A grapple's whole frame hangs from this part, which is held up against its rotator by twelve M12 screws, evenly spaced on a 125 mm radius with one in a tine's plane, that reach 16 mm below its top face. The rotator's 176 mm foot passes down through it. Underneath stand a five-sided column with its flats 128 mm from the axis and, either side of each of five tine planes, an ear that covers 55 to 75 mm from the plane and reaches 220 mm out. Ten 25 mm cage bars end against its rim, centred 232 mm out, 46 mm from a tine plane and 22 mm below the top face, each sloping down at 50 degrees as it runs out, and bent in a plane that is turned 9 degrees away from the tine's and leans 5 degrees, so that from above the bar runs out 15 degrees away from the tine's plane. It carries 68 kN and a 15 kNm knock, outdoors; 150 a year.

The knock loads the screws most: 4 x 15 kNm / (12 x 250 mm) gives 20 kN, and the weight adds 6 kN. I use S355 plate, 30 mm thick. The screw holes can then be drilled 24 mm deep and tapped 20 mm without breaking through above the column's welds. They are drilled in a jig after welding, since the heat would shift them.

The blank is plasma cut with a 180 mm hole, 2 mm clear all round the rotator's foot.

The rim has fifteen straight edges. At each tine two of them meet in a shallow point, each with its face square to the plane in which the cage bar that it receives is bent, so a bar needs one plain mitre. The corners lie 62 mm from the tine's plane. From there the third edge runs across to the next tine and just covers the outer corners of the ears.

The model, in CadQuery:

```python
"""Top plate. Its underside is at z = 0 and its top face at TOP_T; the height in BAR_TOP counts from the top face. X lies in a tine's plane."""

from math import atan2, cos, degrees, hypot, radians, sin, tan
import cadquery as cq

TINES = 5
PITCH = 360 / TINES
M12 = (12, 1.75, 10.2)
TOP_T, TOP_CORNER, TOP_HOLE_D = 30, 62, 180
BAR_SKEW = 9
BAR_TOP = (232, 46, -22)
HOUSING_SCREWS = 12
MOUNT_R = 125


def polar(r, angle, centre=(0, 0)):
    return centre[0] + r * cos(radians(angle)), centre[1] + r * sin(radians(angle))


def tapped(thread, thread_l, depth):
    """The cutter for a tapped hole down from the origin, with its 118 degree point."""
    major, d = thread[0], thread[2]
    return (
        cq.Workplane("XZ")
        .polyline([
            (0, 4),
            (major / 2, 4),
            (major / 2, -thread_l),
            (d / 2, -thread_l),
            (d / 2, -depth),
            (0, -depth - 0.3 * d),
        ])
        .close()
        .revolve(360, (0, 0, 0), (0, 1, 0))
    )


MOUNT_HOLES = [polar(MOUNT_R, k * 360 / HOUSING_SCREWS) for k in range(HOUSING_SCREWS)]


def all_round(points):
    """The corners of one fifth, repeated for each tine."""
    return [polar(hypot(r, t), degrees(atan2(t, r)) + k * PITCH) for k in range(TINES) for r, t in points]


edge = lambda t: (BAR_TOP[0] + (BAR_TOP[1] - abs(t)) * tan(radians(BAR_SKEW)), t)
plate = (
    cq.Workplane("XY")
    .circle(TOP_HOLE_D / 2)
    .polyline(all_round([edge(-TOP_CORNER), edge(0), edge(TOP_CORNER)]))
    .close()
    .extrude(TOP_T)
)
cutter = tapped(M12, 20, 24)
for x, y in MOUNT_HOLES:
    plate = plate.cut(cutter.translate((x, y, TOP_T)))

result = plate
```
